This gear is the last of a toy car's gearbox in its slow setting and also holds one rear half-axle, which a child plugs in from outside; 40,000 are made a year. From the gearbox's middle plane, along the output's axis, a 10-tooth nylon pinion (module 0.8, 20°, shifted out by 0.25) lies from 5.5 to 9.3 on a shaft 12 away, beside a wheel of 8.6 tip radius from 2.1 to 5.5 on the same shaft. The case wall, with a 10.6 bore, runs from 13.5 to 15, a fixed rod stands beyond it, the cross-shaped axle (7.5 over ribs 1.7 thick, grooved at 11) ends at 8.5, and a 3 mm steel hexagon reaching to 8 passes up to 0.18 N m to the other half of the output, which ends at 1.5.

A 20-tooth wheel, 3.3 wide, fits the 12 mm shaft distance and halves the speed. At 0.18 N m its teeth carry 180 / 8 = 22.5 N, about 28 MPa, which acetal takes; it also runs well against the nylon pinion.

Inboard, the neck must pass the neighbouring wheel. That wheel leaves 12 - 8.6 = 3.4 of radius, so the neck is about 3. It still holds the hexagon for 6.4 of its length, pressed in 0.06 tight.

Outboard, a hub of 10.4 runs in the case wall with 0.2 of play, behind a shoulder that takes side thrust. Its socket has eight grooves, so the axle's cross goes in at every 45°. Only two opposite floors grip, and the hub can spring oval. The hub ends at 14.5, to keep what is left of its gates, 0.5 at most, off the rod at 15. On a plain end that wouldn't be enough: the shoulder has 0.2 of end play, so a gate's stub could reach 14.5 + 0.2 + 0.5 = 15.2 and rub. So each gate is sunk in a notch 0.3 deep and 1.3 wide across the hub's end; the stubs stop at 14.9, and the notches go no deeper than the hub's chamfer.

It is injection moulded, parted between wheel and hub, with three pin gates on the hub's end.

The model, in CadQuery:

```python
"""Output gear. The output's large wheel, for the slow setting. Its neck clears the neighbouring wheel."""

import math
import cadquery as cq

PITCH = 10
HALF = PITCH / 2
AXLE_GRIP = 0.09
GRIP = 0.06
RING_AT = 2.5
RING_RAMP = 0.5
AXLE_RING = 0.1  # the ring in a splined hub, which only the axle's ribs pass
AXLE_SEAT, RIB_PLAY = 2.5, 0.1  # a splined hub grips the tips of two opposite ribs, this far on each side of its ring; the other tips and all flanks have this play
PLAY = 0.2  # of running fits
LEAD = 0.3  # lead-in chamfers
DRAFT, ROUND_DRAFT, HOLE_DRAFT = 0.55, 0.75, 1
WALL = 1.5
AXLE_D, AXLE_RIB, SPLINE_BORE = 7.5, 1.7, 6.2
REAR_AXLE_X = 8.5
PRESSURE, SHIFT, BACKLASH = 20, 0.25, 0.16  # profile shift and backlash, in modules
MODULE = 0.8
WHEEL_TEETH = 20
GATES, VESTIGE = 3, 0.5  # the pin gates, and the most that is left of one
GATE_NOTCH_W, GATE_SINK = 1.3, 0.3  # notches sink the gates into the hub's end, so that their stubs clear the rod in spite of the end play
CASE_HALF = 15
GEAR_W = 3.3
PLANE_STEP = 3.8
PLANES = {name: k * PLANE_STEP for name, k in (("Output", 2), ("Green", 1), ("Blue", 0), ("Orange", -1))}  # where each large wheel lies along its shaft
OUTPUT_D = 10.4
OUTPUT_SOCKET = 6.6
OUTPUT_SPLIT = 1.5
OUTPUT_HEX = 3


def sin(angle):
    return math.sin(math.radians(angle))


def cos(angle):
    return math.cos(math.radians(angle))


def turned(*profile):
    """A body of revolution about z, from (radius, z) points."""
    return cq.Workplane("XZ").polyline(profile).close().revolve(360, (0, 0), (0, 1))


def block(x0, x1, y0, y1, z0, z1, taper):
    """A rib or pad that rises from z0 to z1 and narrows by its draft."""
    return (
        cq.Workplane("XY", origin=(0, 0, z0))
        .moveTo((x0 + x1) / 2, (y0 + y1) / 2)
        .rect(x1 - x0, y1 - y0)
        .extrude(z1 - z0, taper=taper)
    )


def boss(radius, z0, z1):
    """A drafted round boss, or the pin of a cored hole: the radius holds at z1, and grows toward z0."""
    return turned((0, z0), (radius + abs(z1 - z0) * sin(ROUND_DRAFT), z0), (radius, z1), (0, z1))


def about_z(feature, angle):
    return feature.rotate((0, 0, 0), (0, 0, 1), angle)


def spline_socket(depth, ring_at):
    """Eight grooves that take the axle's cross in two positions; narrowest at z = 0. In either position only two opposite floors have the ring and grip, so the hub springs oval."""
    rib, seat = (AXLE_RIB + RIB_PLAY) / 2, ring_at + AXLE_SEAT
    reach = (AXLE_D - AXLE_GRIP) / 2
    pair = block(-rib, rib, -HALF, HALF, 0, depth, -DRAFT)
    free = (
        about_z(pair, 90)
        .union(about_z(pair, 135))
        .intersect(cq.Workplane("XY").circle((AXLE_D + RIB_PLAY) / 2).extrude(depth))
    )
    floors = turned(
        (0, 0),
        (reach, 0),
        (reach, ring_at - RING_RAMP),
        (reach - AXLE_RING, ring_at),
        (reach, ring_at + RING_RAMP),
        (reach, seat),
        (reach + (depth - seat) * sin(HOLE_DRAFT), depth),
        (0, depth),
    )
    return (
        pair.union(about_z(pair, 45))
        .union(boss(SPLINE_BORE / 2, depth, 0))
        .intersect(floors)
        .union(free)
    )


def gear_section(module, teeth, shift, z):
    """Involute teeth with fully rounded roots; one of them points along x."""
    pitch = module * teeth / 2
    base, tip, root = pitch * cos(PRESSURE), pitch + module * (1 + shift), pitch - module * (1.25 - shift)
    thick = module * (math.pi / 2 + 2 * shift * math.tan(math.radians(PRESSURE)) - BACKLASH)

    def involute(angle):
        return math.degrees(math.tan(angle) - angle)

    def half(r):
        return math.degrees(thick / 2 / pitch) + involute(math.radians(PRESSURE)) - involute(math.acos(min(base / r, 1)))

    def at(r, angle):
        return (r * cos(angle), r * sin(angle))

    step = 360 / teeth
    gap = step / 2 - half(base)
    foot = root * cos(gap) / (1 - sin(gap))  # where the root's round meets the flank
    flank = (foot, base, (2 * base + tip) / 3, tip)
    section = cq.Workplane("XY", origin=(0, 0, z)).moveTo(*at(foot, -half(foot)))
    for k in range(teeth):
        rise, fall = ([at(r, k * step + side * half(r)) for r in flank] for side in (-1, 1))
        section = (
            section.lineTo(*rise[1])
            .threePointArc(rise[2], rise[3])
            .lineTo(*fall[3])
            .threePointArc(fall[2], fall[1])
            .lineTo(*fall[0])
            .threePointArc(at(root, (k + 0.5) * step), at(foot, (k + 1) * step - half(foot)))
        )
    return section.close()


def hexagon(across):
    """The corners of a hexagon, one of them on the x axis."""
    corner = across / 2 / cos(30)
    return [(corner * cos(60 * k), corner * sin(60 * k)) for k in range(6)]


low = PLANES["Output"] - GEAR_W / 2
collar_from, inner_end = low + GEAR_W, OUTPUT_SPLIT + 0.1
r, neck, end, floor = OUTPUT_D / 2, CASE_HALF - WALL - PLAY, CASE_HALF - VESTIGE, CASE_HALF - OUTPUT_SOCKET

gear = gear_section(MODULE, WHEEL_TEETH, -SHIFT, low).extrude(GEAR_W)
gear = gear.union(boss(3, low, inner_end))

# the hub toward +z, with the socket for an axle, and the hole for the hexagon shaft
gear = gear.union(
    turned((0, end), (r - LEAD, end), (r, end - LEAD), (r, neck), (r + 0.7, neck), (r + 0.8, collar_from), (0, collar_from))
)
gear = gear.cut(spline_socket(OUTPUT_SOCKET, REAR_AXLE_X + RING_AT - floor).translate((0, 0, floor)))
gear = gear.cut(turned((0, end), (AXLE_D / 2 + LEAD, end), (AXLE_D / 2 - 1, end - 1 - LEAD), (0, end - 1 - LEAD)))
gear = gear.cut(
    cq.Workplane("XY", origin=(0, 0, inner_end))
    .polyline(hexagon(OUTPUT_HEX - GRIP))
    .close()
    .extrude(floor - inner_end)
)
gear = gear.cut(
    turned((0, inner_end), (OUTPUT_HEX / 2 + 0.4, inner_end), (OUTPUT_HEX / 2 - 0.2, inner_end + 0.6), (0, inner_end + 0.6))
)

notch = block(0, OUTPUT_D, -GATE_NOTCH_W / 2, GATE_NOTCH_W / 2, end - GATE_SINK, end + 1, -HOLE_DRAFT)
for k in range(GATES):
    gear = gear.cut(about_z(notch, k * 360 / GATES))

result = gear
```
